This is the visible upper of a walking tin figure's foot. Heights are from the table, other sizes from the ankle's centre line.

It closes onto a flat sole, 21.4 x 46 mm with 9.5 mm corners, which lies between 1.0 and 1.22 mm up. The sole has edge notches 3.3 mm long and 0.32 mm deep, on both sides, 9 mm fore and aft of centre. Rollers and their carrier fill the inside, to 10.2 mm high, 3.8 mm either side, 17.6 mm forward and 20.1 mm aft.

The leg comes down inside to 11.2 mm. At 12.5 mm up it measures 8.7 x 19.3 mm, with narrow ends fore and aft, and it rocks 6.2° each way about an axis 6 mm up. Trim on the leg dips to 13 mm. The cover carries no walking load, but fingers grip it during winding. Printed finish; 60,000 a year.

A thin printed cover, drawn deep enough to clear the rollers and open for a rocking leg: that is press work in 0.22 mm tinplate. It is drawn first. A second die restrikes the rim, trims the skirt and punches the opening.

The top is at 12.5 mm, just under the leg's trim, and is rounded at 7.5 mm. The ends are nearly half round, which helps the sheet draw to this depth. Above 4.3 mm the wall steps in by 1 mm; the ledge stiffens the thin skirt where fingers hold it.

The opening is 10 mm wide with pointed ends, following the leg's section. The leg widens upward, to 20 mm long at 13.6 mm up, and rocking brings that part down into the opening. Its end then stands 10.76 mm from the centre line (10 x cos 6.2° + 7.6 x sin 6.2°), 1.1 mm farther out than upright. The opening's rounded points lie at 11.22 mm, which leaves some 0.5 mm there and about 0.25 mm along the slanting edges beside them: the leg clears, but with little to spare.

Four tabs, 3 mm wide, drop through the notches and fold 2.5 mm under the sole, so nothing is soldered near the print.

The part in FreeCAD (millimetres):

```python
"""Foot dome."""

import math
import FreeCAD as App
import Part
from FreeCAD import Vector

TIN = 0.22  # tinplate of all shells and of the soles
TAB_WIDTH, TAB_FOLD, TAB_TIP, TAB_BEND, TAB_ROOT = 3, 2.5, 1.3, 0.1, 0.5
FOOT_WIDTH, FOOT_LENGTH, FOOT_CORNER, FOOT_TOP, FOOT_ROUND = 21.4, 46, 9.5, 12.5, 7.5
RIM_TOP, RIM_LEDGE, RIM_EDGE, RIM_COVE = 4.3, 1, 0.5, 0.2
FOOT_OPENING = [(0, -11.6, 3), (5, -9, 0.5), (5, 9, 0.5), (0, 11.6, 3), (-5, 9, 0.5), (-5, -9, 0.5)]  # its pointed ends follow the leg
SOLE_Z, SOLE_TAB_Y = 1, 9  # sole and its tabs
SOLE_TOP = SOLE_Z + TIN


def rounded_polygon(corners):
    """A face through corners (x, y) or (x, y, radius)."""
    points = [Vector(c[0], c[1], 0) for c in corners]
    starts, ends, arcs = [], [], []
    for i, (x, y, *radius) in enumerate(corners):
        point = points[i]
        if not radius:
            starts.append(point)
            ends.append(point)
            arcs.append(None)
            continue
        r = radius[0]
        back = (points[i - 1] - point).normalize()
        ahead = (points[(i + 1) % len(points)] - point).normalize()
        half = back.getAngle(ahead) / 2
        start = point + back * (r / math.tan(half))
        end = point + ahead * (r / math.tan(half))
        middle = point + (back + ahead).normalize() * (r / math.sin(half) - r)
        starts.append(start)
        ends.append(end)
        arcs.append(Part.Arc(start, middle, end).toShape())
    edges = []
    for i, arc in enumerate(arcs):
        edges.append(Part.LineSegment(ends[i - 1], starts[i]).toShape())
        if arc:
            edges.append(arc)
    return Part.Face(Part.Wire(edges))


def rounded_block(width, length, corner, bottom, top):
    """An upright block with rounded corners, centred on the Z axis."""
    x, y = width / 2, length / 2
    face = rounded_polygon([(-x, -y, corner), (x, -y, corner), (x, y, corner), (-x, y, corner)])
    return face.translated(Vector(0, 0, bottom)).extrude(Vector(0, 0, top - bottom))


def tongue_flat(reach, thick, fold, bend, k=0.5):
    """The flat length of a tongue, from its root to its tip."""
    return reach - bend + math.pi / 2 * (bend + k * thick) + fold - bend


def tongue(reach, closed=True, thick=TIN, width=TAB_WIDTH, fold=TAB_FOLD, bend=TAB_BEND, tip=TAB_TIP):
    """A tab that leaves a sheet along X. Closed, it is folded up with its inner face at reach; open, it lies flat."""
    if closed:
        section = [(-TAB_ROOT, 0), (reach + thick, 0, bend + thick), (reach + thick, thick + fold), (reach, thick + fold), (reach, thick, bend), (-TAB_ROOT, thick)]
        face = rounded_polygon(section).rotated(Vector(0, 0, 0), Vector(1, 0, 0), 90)
        tab = face.translated(Vector(0, -width / 2, 0)).extrude(Vector(0, width, 0))
        tip_edges = [
            e for e in tab.Edges
            if abs(e.CenterOfMass.z - (thick + fold)) < 1e-4 and abs(abs(e.CenterOfMass.y) - width / 2) < 1e-4
        ]
        return tab.makeFillet(tip, tip_edges)
    length = tongue_flat(reach, thick, fold, bend)
    face = rounded_polygon([(-TAB_ROOT, -width / 2), (length, -width / 2, tip), (length, width / 2, tip), (-TAB_ROOT, width / 2)])
    return face.extrude(Vector(0, 0, thick))


SOLE_TABS = [
    App.Placement(
        Vector(side * FOOT_WIDTH / 2, y, SOLE_TOP),
        App.Rotation(Vector(0, 0, -1), Vector(0, -side, 0), Vector(-side, 0, 0), "ZXY"),
    )
    for side in (1, -1)
    for y in (SOLE_TAB_Y, -SOLE_TAB_Y)
]


def foot_form(inset, bottom):
    """The dome on its stepped rim, as a solid."""
    less = RIM_LEDGE + inset
    top = FOOT_TOP - inset
    form = rounded_block(FOOT_WIDTH - 2 * less, FOOT_LENGTH - 2 * less, FOOT_CORNER - less, bottom, top)
    form = form.makeFillet(FOOT_ROUND - inset, [e for e in form.Edges if abs(e.CenterOfMass.z - top) < 1e-4])
    rim_top = RIM_TOP - inset
    rim = rounded_block(FOOT_WIDTH - 2 * inset, FOOT_LENGTH - 2 * inset, FOOT_CORNER - inset, bottom, rim_top)
    form = form.fuse(rim).removeSplitter()
    # the ledge's outer wire, then its inner one
    for wire, radius in ((-1, RIM_EDGE - inset), (0, RIM_COVE + inset)):
        ledge = [f for f in form.Faces if abs(f.CenterOfMass.z - rim_top) < 1e-4][0]
        wires = sorted(ledge.Wires, key=lambda w: w.BoundBox.XLength)
        form = form.makeFillet(radius, wires[wire].Edges)
    return form


closed = True

dome = foot_form(0, SOLE_TOP).cut(foot_form(TIN, 0))
tab = tongue(TIN, closed)
dome = dome.fuse([tab.transformed(place.toMatrix()) for place in SOLE_TABS]).removeSplitter()
opening = rounded_polygon(FOOT_OPENING).translated(Vector(0, 0, FOOT_TOP)).extrude(Vector(0, 0, -3))
dome = dome.cut(opening).removeSplitter()

result = dome
Part.show(result)
```
